- Passes drive along a row of wheels inside a closed, greased gear case of a pallet shuttle.
- Turns on a fixed, hardened 20 mm pin, on a sealed needle bearing of 20 x 26 x 16 mm that is pressed into it.
- Sits between two thrust washers, 35 mm across, whose faces are 20 mm apart.
- Meshes with 42-tooth wheel gears (module 2, 20°, no profile shift) at 96.68 mm between centres. In some places one mate is instead a hardened 15-tooth pinion with shift +0.3, at 70.22 mm.
- Tooth force at peak torque is 480 N, on two meshes at once, and up to 1,900 N if one row of wheels takes all the torque. About 200 rpm, both ways.
- 1,600 a year.

Two centre distances have to suit one gear. With 54 teeth the plain distances are 96 and 69 mm, and a profile shift of +0.35, with the pinion's own +0.3, opens them to 96.68 and 70.22, so the same piece works in every place.

At worst a tooth carries 1,900 N. Against the small pinion that means roughly 890 MPa on the flanks, too much for soft steel, so I take 16MnCr5. It is turned from 120 mm bar (the tips are at 113.4, and rolled bar of 115 mm can be 1.5 mm undersize, which leaves nothing to clean up), hobbed and case-hardened, and the bore is ground.

The gear is 19.8 mm wide, which leaves 0.1 mm at each thrust washer. The bore is 25.97 mm, so the needle bearing's cup is held by its press fit, with 1.9 mm of gear beyond it on either side. Half-millimetre chamfers lead the cup in and take the burrs off the tips. The body stays a plain disc: an 8 mm web would take about 0.5 kg off its 1.4 kg, but that is only 4 kg over the eight in a 330 kg shuttle, and it would cost another cut on 1,600 pieces.

The part in CadQuery (millimetres):

```python
"""Idler."""

import math
import cadquery as cq

HARD_NIP = 0.03
MODULE = 2
BACKLASH = 0.08
GEARS = {"Wheel gear": (42, 0), "Pinion": (15, 0.3), "Idler": (54, 0.35), "Cross idler": (37, 0.05)}  # teeth, profile shift
PRESSURE = math.radians(20)
LEAD_IN = 0.5


def tip_radius(module, teeth, shift=0):
    return module * (teeth / 2 + 1 + shift)


def involute(angle):
    return math.tan(angle) - angle


def gear_profile(module, teeth, shift=0):
    """20 degree involute teeth, one of them on +x; the blank gives their tips."""
    base, root, tip = module * teeth / 2 * math.cos(PRESSURE), module * (teeth / 2 - 1.25 + shift), tip_radius(module, teeth, shift) + 0.2
    half = lambda r: (math.pi / 2 + 2 * shift * math.tan(PRESSURE) - BACKLASH / module) / teeth + involute(PRESSURE) - involute(math.acos(min(base / r, 1)))
    point = lambda r, angle: (r * math.cos(angle), r * math.sin(angle))
    foot = max(base, root)
    flank = 0.55 * foot + 0.45 * tip
    profile = cq.Workplane("XY").moveTo(*point(root, -half(foot)))
    for k in range(teeth):
        middle = 2 * math.pi * k / teeth
        if k > 0:
            profile = profile.lineTo(*point(root, middle - half(foot)))
        if root < base:
            profile = profile.lineTo(*point(foot, middle - half(foot)))
        profile = (
            profile
            .threePointArc(point(flank, middle - half(flank)), point(tip, middle - half(tip)))
            .lineTo(*point(tip, middle + half(tip)))
            .threePointArc(point(flank, middle + half(flank)), point(foot, middle + half(foot)))
        )
        if root < base:
            profile = profile.lineTo(*point(root, middle + half(foot)))
    return profile.close()


def gear_tip(gear):
    return tip_radius(MODULE, *GEARS[gear])


def idler_blank(gear):
    bore = (26 - HARD_NIP) / 2
    return (
        cq.Workplane("XY", origin=(0, 0, 1.1))
        .circle(gear_tip(gear))
        .extrude(20.9 - 1.1)
        .edges("%CIRCLE")
        .chamfer(0.5)
        .faces(">Z")
        .workplane(origin=(0, 0, 0))
        .hole(2 * bore)
        .edges(cq.selectors.RadiusNthSelector(0))
        .chamfer(LEAD_IN)
    )


kind = "Idler"

teeth = gear_profile(MODULE, *GEARS[kind]).extrude(100, both=True)
result = idler_blank(kind).intersect(teeth)
```
